Three wheel axles on each side of a pipe crawler are linked by a row of spur gears. This gear passes torque between an axle and that row.

Stations run outward from the gear's inner face.
- Meshes with idlers of module 1.5, 25 teeth, 20° and 10 mm face (stations 0 to 10), at 37.5 mm centres.
- Axle seat 16.96 mm, with a 20 mm shoulder at station 13 and a circlip just inboard of station 0.
- Square-ended key 5 x 5 x 12 in the axle, from station 0.5.
- A cover stands at station 11, with a 32 mm opening round the axle.
- Torque 11 N m, 24 N m at peak; 22 rpm, both ways.
- Greased, in a closed case.
- 900 a year.

Centres of 37.5 mm against a 25-tooth idler give this gear 25 teeth too. At 24 N m they carry 24 / 0.01875 = 1,280 N, and the root sees 1,280 / (10 x 1.5 x 0.34) = 251 MPa. That calls for case-hardened 16MnCr5, hobbed, with the bore ground after hardening.

The teeth are 10 mm wide, like the idler's, and stop 1 mm short of the cover. A 28 mm hub runs on through the 32 mm opening to 13 mm, where it meets the axle's shoulder. So shoulder and circlip hold the gear endwise, and the key bears over its whole 12 mm: 24 / 0.0085 = 2.8 kN on 12 x 2 mm, or 118 MPa.

Over the keyway the hub keeps 3.2 mm of metal. The bore is chamfered at both ends.

The part in FreeCAD (millimetres):

```python
"""Axle gear."""

import math
import FreeCAD as App
import Part
from FreeCAD import Vector

KEYWAY = {3: (1.8, 1.4), 5: (3, 2.3)}  # DIN 6885 key: depth in the shaft and in the hub
LEAD_IN = 0.5
BACKLASH = 0.1
GEAR_M = 1.5
GEAR_TEETH = 25
GEAR_W = 10
GEAR_BORE = 17
GEAR_HUB = (28, 13)


def polar(radius, angle):
    return Vector(radius * math.cos(math.radians(angle)), radius * math.sin(math.radians(angle)), 0)


def keyway(d, key, start, end):
    return Part.makeBox(d / 2 + KEYWAY[key][1], key, end - start, Vector(0, -key / 2, start))


def flank(module, teeth, backlash):
    """(radius, degrees from the tooth's middle) along a 20 degree involute: root, foot, middle, tip."""
    pitch = module * teeth / 2
    base, root, tip = pitch * math.cos(math.radians(20)), pitch - 1.25 * module, pitch + module
    thick = math.pi * module / 2 - backlash
    involute = lambda r: math.tan(math.acos(base / r)) - math.acos(base / r)
    half = lambda r: math.degrees(thick / (2 * pitch) + involute(pitch) - involute(r))
    foot = max(base, root + 0.3 * module)
    return [(root, half(foot) + math.degrees(0.15 * module / root))] + [(r, half(r)) for r in (foot, (2 * foot + tip) / 3, tip)]


def gear_face(module, teeth, backlash):
    """A spur gear's outline with a tooth on +X."""
    side, step = flank(module, teeth, backlash), 360 / teeth
    root, tip = side[0][0], side[3][0]
    edges = []
    for i in range(teeth):
        rising, falling = ([polar(r, i * step + way * a) for r, a in side] for way in (-1, 1))
        edges += [
            Part.LineSegment(rising[0], rising[1]).toShape(),
            Part.Arc(*rising[1:]).toShape(),
            Part.Arc(rising[3], polar(tip, i * step), falling[3]).toShape(),
            Part.Arc(falling[3], falling[2], falling[1]).toShape(),
            Part.LineSegment(falling[1], falling[0]).toShape(),
            Part.Arc(falling[0], polar(root, (i + 0.5) * step), polar(root, (i + 1) * step - side[0][1])).toShape(),
        ]
    return Part.Face(Part.Wire(edges))


hub, length = GEAR_HUB
gear = gear_face(GEAR_M, GEAR_TEETH, BACKLASH).extrude(Vector(0, 0, GEAR_W))
gear = gear.fuse(Part.makeCylinder(hub / 2, length - GEAR_W, Vector(0, 0, GEAR_W))).removeSplitter()

bore = GEAR_BORE / 2
gear = gear.cut([
    Part.makeCone(bore + 0.5, bore, LEAD_IN),
    Part.makeCylinder(bore, length - 2 * LEAD_IN, Vector(0, 0, LEAD_IN)),
    Part.makeCone(bore, bore + 0.5, LEAD_IN, Vector(0, 0, length - LEAD_IN)),
    keyway(GEAR_BORE, 5, 0, length),
])

result = gear.removeSplitter()
Part.show(result)
```
